This is the bottom of a gas-tight outdoor switchgear tank, 1,000 a year, whose 4 mm stainless walls form a rectangle 495 × 465 mm outside with 15 mm corner radii and can be trimmed to start anywhere up to 30 mm above the tank's underside. Measured from the centre of the underside, four feet of 28 mm diameter are welded below at x ±218, y ±203, and two upright ribs, 6 mm thick and 430 mm long, are welded inside along y at x −10 and x 90. The tank is evacuated before it is filled, so the floor bears a full 1 bar from outside without yielding, and it stands in rain for its whole life.

Gas-tightness and the vacuum settle this part. A flat plate would put the wall weld right in the corner, where the pressure bends it most. A folded pan would need four welded corners. I press a shallow pan from 4 mm 304, to match the walls, so the only seam is a butt weld 18 mm up, on a straight wall.

The outside follows the walls: 495 × 465 mm with 15 mm corners. The bottom edge is rounded 12 mm outside and 8 mm inside so that the sheet can draw. This still leaves flat metal under the feet, which reach x = 232 where the flat ends at 235.5.

The widest strip, from the left wall to the first rib, spans 230 mm. As a clamped strip it sees 0.1 × 230² / (2 × 4²) = 165 MPa under vacuum, below the roughly 205 MPa yield of 304.

The model, in OpenSCAD:

```openscad
// Tank floor.

$fn = 96;

TANK_W = 495;
TANK_D = 465;
TANK_R = 15;
WALL = 4;
TANK = [TANK_W, TANK_D, TANK_R];
FLOOR_H = 18;
FLOOR_R = 12;

function grown(size, by) = [size[0] + 2 * by, size[1] + 2 * by, size[2] + by];

// A round post with its lower edge rounded.
module post(r, height, edge) {
    rotate_extrude()
        polygon(concat(
            [[0, 0]],
            [for (i = [0 : $fn / 4])
                let (a = -90 + i * 360 / $fn)
                [r - edge + edge * cos(a), edge + edge * sin(a)]],
            [[r, height], [0, height]]
        ));
}

// A rounded block from z upward, with its lower edge rounded too.
module pan(size, z, height, edge) {
    x = size[0] / 2 - size[2];
    y = size[1] / 2 - size[2];
    translate([0, 0, z])
        hull()
            for (sx = [-1, 1], sy = [-1, 1])
                translate([sx * x, sy * y, 0])
                    post(size[2], height, edge);
}

difference() {
    pan(TANK, 0, FLOOR_H, FLOOR_R);
    pan(grown(TANK, -WALL), WALL, FLOOR_H, FLOOR_R - WALL);
}
```
